Inside an instrument's base, mains parts lie below a lid on which liquid may be spilled. This part shields them. Datum: floor at the rear wall's inner face, mid-width; distances run forward.
- 12 V supply: x = -30 to 130, 40 to 137 mm forward, 30 mm high. 5 V supply: x = -167 to -89, 73 to 124 mm forward, 28 mm high.
- Inlet and switches reach 30 mm forward and 40 mm up.
- Side walls at x = ±172.5; leave 14 mm free at the right for leads.
- The lid is 60 mm up; nuts under it hang down to 52 mm, within x = ±153.
- Flat cables lie across the top and go down in front, over five rubber saddles, 8 mm high, which are glued in a row across the roof 133.5 mm forward. The row leaves four gaps of about 8 mm, at x = -128, -48, 32 and 112.
- Floor drains, 54 x 3 mm, lie 143.5 mm forward at x = ±40 and ±120.
- Low-voltage leads come out forward at x = -80.
- M3 screws through the rear wall, x = -160, -80 and 80, 51 mm up.
- It must be earthed. 40 a year.

A leak has to reach the floor drains and nothing else, so the part is a sloping roof with a front wall. The roof falls 2°, or 4.9 mm over its 141 mm, and the wall's face stands 142.5 mm forward, over the drains' rear edge. The rear edge is turned up 14 mm and both ends 10 mm, so liquid can only leave at the front. There the saddles lift the cables off the edge, so that it doesn't follow them down, and let it out only at their four gaps, each over a drain and none over the leads' opening. Without the saddles it would run off anywhere along the edge.

It is 1.5 mm galvanised sheet, laser-cut and folded. Bare zinc needs no paint and gives the earth stud good contact. The stud sits under the roof, so that its lead can stay on when the cover is lifted.

The roof clears the taller supply by nearly 7 mm. Three clinch nuts in the rear lip take the screws from outside. A 34 x 22 mm opening in the front wall lets the low-voltage leads out. The right end stops 16.5 mm from the wall, for the leads that rise there.

CAD program (build123d, mm):

```python
"""Mains cover. The brief's datum lies at (0, 164.5, 21.5); forward is -y and up is +z."""

import math
from build123d import *

SHEET, PLATE = 1.5, 2
LID_GAP = 2
RUBBER_FOOT_H = 20  # height
FOOT_H = RUBBER_FOOT_H
BASE_W = 356
REAR_Y = 175
EAVE = 9
FLOOR_Z = FOOT_H + SHEET
CHASSIS_X = BASE_W / 2 - PLATE - LID_GAP
CHASSIS_REAR = REAR_Y - EAVE
COVER_LEFT, COVER_RIGHT, COVER_FRONT, COVER_REAR = SHEET + 1 - CHASSIS_X, 156, 22, CHASSIS_REAR - SHEET
COVER_Z, COVER_FALL, COVER_LIP, END_LIP = FOOT_H + 44.5, 2, 14, 10
COVER_SCREWS = [(x, COVER_Z + 8) for x in (-160, -80, 80)]
WAY_X, WAY_W, WAY_H = -80, 34, 22  # way out for the 5 V and 12 V leads
ROOF = Plane((0, COVER_REAR - SHEET, COVER_Z), (1, 0, 0), Vector(0, 0, 1).rotate(Axis.X, COVER_FALL))
COVER_STUD = (-20, -20)  # earth stud under the roof, from its rear edge at x = 0
CLINCH_HOLE = 4.2
STUD_D = 4


def folded(points, t, plane, back=0):
    """Section of a sheet whose outside runs counter-clockwise through the points; so many of the first bends turn back."""
    with BuildSketch(plane) as section:
        with BuildLine():
            FilletPolyline(*points, radius=[t if k < back else 2 * t for k in range(len(points) - 2)])
            offset(amount=t, side=Side.LEFT)
        make_face()
    return section.sketch


def roof_z(y):
    return COVER_Z - (COVER_REAR - SHEET - y) * math.tan(math.radians(COVER_FALL))


lip, turn = COVER_REAR - SHEET, 2 * SHEET
outline = [(lip, COVER_Z + COVER_LIP), (lip, COVER_Z), (COVER_FRONT, roof_z(COVER_FRONT)), (COVER_FRONT, FLOOR_Z)]
tray = [(COVER_LEFT, END_LIP), (COVER_LEFT, -SHEET), (COVER_RIGHT, -SHEET), (COVER_RIGHT, END_LIP)]
rear_bend, front_bend = (r * math.tan(math.radians(45 - COVER_FALL / 2)) for r in (SHEET, turn))
flat = (lip - COVER_FRONT) / math.cos(math.radians(COVER_FALL)) - rear_bend - front_bend
with BuildPart() as cover:
    extrude(folded(outline, SHEET, Plane.YZ.offset(COVER_LEFT + turn), back=1), COVER_RIGHT - COVER_LEFT - 2 * turn, dir=(1, 0, 0))
    extrude(folded(tray, SHEET, Plane(ROOF.origin, (1, 0, 0), -ROOF.y_dir).offset(rear_bend)), flat, dir=-ROOF.y_dir)  # end lips
    with BuildSketch(Plane.XZ.offset(-COVER_REAR)):
        with Locations(*COVER_SCREWS):
            Circle(CLINCH_HOLE / 2)
    extrude(amount=SHEET, mode=Mode.SUBTRACT)
    with BuildSketch(Plane.XZ.offset(-COVER_FRONT)):
        with Locations((WAY_X, FLOOR_Z)):
            RectangleRounded(WAY_W, 2 * WAY_H, 5)
    extrude(amount=-SHEET, mode=Mode.SUBTRACT)
    with BuildSketch(ROOF):
        with Locations(COVER_STUD):
            Circle(STUD_D / 2)
    extrude(amount=-SHEET, mode=Mode.SUBTRACT)

result = cover.part
```
